Deep inside a robot's wrist, a bevel pinion needs its bearing held a long way from the nearest machined bore. You're designing the sleeve that does it. Zero is where the bevel axes cross; distances run back along the pinion's axis.

The bearing is 80 outside and 23 wide, from 50 to 73. The wrist casting has a rough 94 mm hole up to 193, a finished 100 mm bore from there to 245, and a 115 mm recess from 245 to 253. At 253 a reducer's face closes it. The pinion's tail, 49.5 across, turns inside as far as 160, with thinner shafts behind it. Tooth force is 1.6 kN at 32, reversing, and it mustn't bend the sleeve by more than about 0.02 mm. Greased, 400 a year.

Stiffness decides this one. The sleeve stands out from its bore like a beam, with 1.6 kN acting about 163 mm from the root. At 90 outside and 70 inside its second moment is 2.04 million mm⁴, so it bends 1,600 x 163³ / (3 x 206,000 x 2.04 million) = 0.0055 mm. Stress is about 6 MPa. Steel earns its place over aluminium, which would bend three times as much.

90 mm also leaves 2 mm to the rough hole, and the 70 mm bore clears the pinion's tail by 10.

It is turned from C45 in one piece, 203 long. A 50 mm land is pressed into the finished bore, and a 114 flange, 8 thick, fills the recess, where the reducer's face traps it without screws. A sliding land of 99.96 would add 0.04 mm of play to the bending, and nothing clamps a flange that is only as thick as its recess. If the flange came out 0.1 mm thin, the sleeve could rock on its land and shift the teeth by 0.02 + 0.04 x 163 / 50 = 0.15 mm either way, against the 0.02 mm allowed for bending. So the land is 100 p6 (100.037 to 100.059), drawn at 100.05 and pushed home by the flange. The wrist's designer is asked to hold the bore to H7, 100 to 100.035, so that even the loosest pair has no play. A pressed sleeve can't be slid out to correct the mesh, so the shim behind the pinion's head is chosen by measurement first, and backlash is checked at assembly. At the front the bore opens to 79.985 for a light press on the bearing, with a 5 mm shoulder behind it and 5 mm of wall round it.

CAD program (build123d, mm):

```python
"""Quill."""

import math
from typing import NamedTuple
from build123d import *

class Seat(NamedTuple):
    """A machined round face or bore, from `over` above its plane to `depth` below; `cored` is open before."""
    plane: Plane
    d: float
    depth: float = 0
    cored: float = 0
    over: float = 0
    fit: bool = False


class Flat(NamedTuple):
    """A machined pad, pocket or keyseat, w by h with corners r; with `rim`, only a band that wide has metal."""
    plane: Plane
    w: float
    h: float
    r: float
    depth: float = 0
    over: float = 0
    rim: float = 0


class Spigot(NamedTuple):
    """A pilot of diameter d that is left standing on a machined shoulder; `over` is the stock on the shoulder, if less than the height."""
    plane: Plane
    d: float
    height: float
    outside: float
    over: float = 0


class Holes(NamedTuple):
    """Like holes: drill d and depth, the screw's size, the thread's depth, the counterbore's depth."""
    plane: Plane
    at: list
    d: float
    depth: float
    screw: int = 0
    thread: float = 0
    sink: float = 0
    reamed: bool = False


class Round(NamedTuple):
    """A turned piece: (diameter, z) along its outside and along its bore."""
    outside: list
    inside: list = ()


class Spline(NamedTuple):
    """Involute spline teeth from z0 to z1. On a shaft the hob runs out in a neck, from z = neck to the teeth."""
    module: float
    teeth: int
    z0: float
    z1: float
    neck: float = 0

    def d(self, modules):
        """The diameter that is so many modules over the pitch diameter, such as HUB."""
        return round(self.module * (self.teeth + modules), 1)

    def hub(self, z0, z1):
        return Spline(self.module, self.teeth, z0, z1)


class Reducer(NamedTuple):
    """A cycloidal reducer: z = 0 is the back of the case's flange, +z the way to the output face."""
    d: float
    flange: float
    pilot: float
    back: float
    carrier: float
    out: float
    ring: list
    screw: int
    taps: list
    gear: Round
    drive: tuple = ()  # the input gear's keyway or spline
    nose: float = 0
    nests: list = ()  # bores in the carrier: diameter, from, to
    case_dowels: list = ()
    carrier_dowels: list = ()
    cranks: list = ()  # open crank bores, through which the grease passes


COUNTERBORE = {5: 10, 6: 11, 8: 15, 10: 18, 12: 20, 16: 26, 20: 33}


def polar(r, angle, x=0, y=0):
    return x + r * math.cos(math.radians(angle)), y + r * math.sin(math.radians(angle))


def circle(pcd, count, first=0):
    return [polar(pcd / 2, first + 360 * i / count) for i in range(count)]


def groups(pcd, count, step, middles=(0, 120, 240)):
    return [polar(pcd / 2, middle + step * (i - (count - 1) / 2)) for middle in middles for i in range(count)]


def rect(x0, x1, y0, y1, r=0):
    return [(x0, y0, r), (x1, y0, r), (x1, y1, r), (x0, y1, r)]


def steps(start, *lands):
    """(diameter, z) of a stepped shaft or bore; each land is (diameter, where it ends)."""
    starts = [start, *(end for _, end in lands)]
    return [point for z, (d, end) in zip(starts, lands) for point in ((d, z), (d, end))]


FOREARM = 1280
LEAD_IN = 0.5
N7 = 0.015
PRESS = 0.05  # shaft over bore: the land is 100 p6 in an H7 bore
SPLINES = {"J4 shaft": Spline(1, 53, 835, 865.5, 826), "J5 shaft": Spline(0.8, 47, 1017, 1037, 1009), "J5 bevel wheel": Spline(1, 23, 90, 108, 81),
           "J6 bevel pinion": Spline(0.6, 26, 158, 176, 151), "Output bevel": Spline(1, 23, 66, 82, 57.5)}
HUB = -1
J4_UNIT = Reducer(250, 55, 200, 10, 176, 62, circle(226, 12, 15), 10, [(groups(156, 5, 15, (90, 270)), 10)],
                  Round(steps(-7, (72, 56)), steps(-7, (SPLINES["J4 shaft"].d(HUB), 30), (46, 56))), SPLINES["J4 shaft"].hub(-7, 30))
J4_X = 965
WRIST_REAR = J4_X + J4_UNIT.out - FOREARM
QUILL = Round(steps(50, (90, 195), (100 + PRESS, -WRIST_REAR - 8), (114, -WRIST_REAR)), steps(50, (80 - N7, 73), (70, -WRIST_REAR)))


def outline(plane, corners):
    """A sketch on the plane, from corners (x, y) or (x, y, radius)."""
    with BuildSketch(mode=Mode.PRIVATE) as sketch:
        Polygon(*[corner[:2] for corner in corners], align=None)
        for r in {corner[2] for corner in corners if corner[2:] and corner[2]}:
            spots = [corner[:2] for corner in corners if corner[2:] == (r,)]
            fillet([v for v in sketch.vertices() if any(math.dist((v.X, v.Y), spot) < 1e-4 for spot in spots)], r)
    return plane * sketch.sketch


def spin(plane, section, mode=Mode.ADD):
    """Revolves a closed section (radius, z) about the plane's normal."""
    side = Plane(plane.origin, x_dir=plane.x_dir, z_dir=-plane.y_dir)
    revolve(outline(side, section), Axis(plane.origin, plane.z_dir), mode=mode)


def barrel(plane, stations, mode=Mode.ADD):
    """A solid of revolution through stations (diameter, z)."""
    spin(plane, [(0, stations[0][1]), *[(d / 2, *rest) for d, *rest in stations], (0, stations[-1][1])], mode)


def section(shape):
    """The closed half section (radius, z) of a turned piece, with a lead-in on each square outside corner."""
    outside = [(d / 2, z) for d, z in shape.outside]
    inside = [(d / 2, z) for d, z in shape.inside] or [(0, outside[0][1])]
    if inside[-1][1] < outside[-1][1] and not (shape.inside and shape.inside[0][1] > outside[0][1]):
        inside += [(0, inside[-1][1]), (0, outside[-1][1])]
    loop = list(dict.fromkeys(outside + inside[::-1]))
    points = []
    for a, b, c in zip(loop[-1:] + loop, loop, loop[1:] + loop[:1]):
        u, v = Vector(b) - Vector(a), Vector(c) - Vector(b)
        if b[0] and u.X * u.Y == 0 and u.dot(v) == 0 and u.cross(v).Z > 0 and min(u.length, v.length) > 2.5 * LEAD_IN:
            points += [tuple(Vector(b) + way.normalized() * LEAD_IN)[:2] for way in (-u, v)]
        else:
            points.append(b)
    return points


def hole(cut):
    """The room that one drilled, tapped or counterbored hole takes."""
    lands = [(cut.d, -cut.thread), (cut.screw, 0)] if cut.thread else [(cut.d, -cut.sink)]
    with BuildPart(mode=Mode.PRIVATE) as room:
        barrel(Plane.XY, steps(-cut.depth, *lands, *([(COUNTERBORE[cut.screw], 20)] if cut.sink else [])))
    return room.part


def machine(*cuts):
    """Takes seats, flats and holes out of the piece that is being built."""
    for cut in cuts:
        if isinstance(cut, Seat):
            mouth = [(cut.d, -LEAD_IN), (cut.d + 2 * LEAD_IN, 0)] if cut.fit else [(cut.d, cut.over)]
            barrel(cut.plane, [(cut.d, -cut.depth), *mouth], Mode.SUBTRACT)
        elif isinstance(cut, Spigot):
            spin(cut.plane, rect(cut.d / 2, cut.outside / 2, 0, cut.height + 1), Mode.SUBTRACT)
        elif isinstance(cut, Flat):
            with BuildSketch(cut.plane.offset(cut.over), mode=Mode.PRIVATE) as pocket:
                SlotOverall(cut.w, cut.h) if 2 * cut.r == cut.h else RectangleRounded(cut.w, cut.h, cut.r)
            extrude(pocket.sketch, -cut.over - cut.depth, mode=Mode.SUBTRACT)
    for cut in cuts:
        if isinstance(cut, Holes):
            tool = hole(cut)
            add([cut.plane.location * Pos(*at) * tool for at in cut.at], mode=Mode.SUBTRACT)


def turned_piece(shape, *cuts):
    with BuildPart() as piece:
        spin(Plane.XY, section(shape))
        machine(*cuts)
    return piece.part


result = turned_piece(QUILL)
```
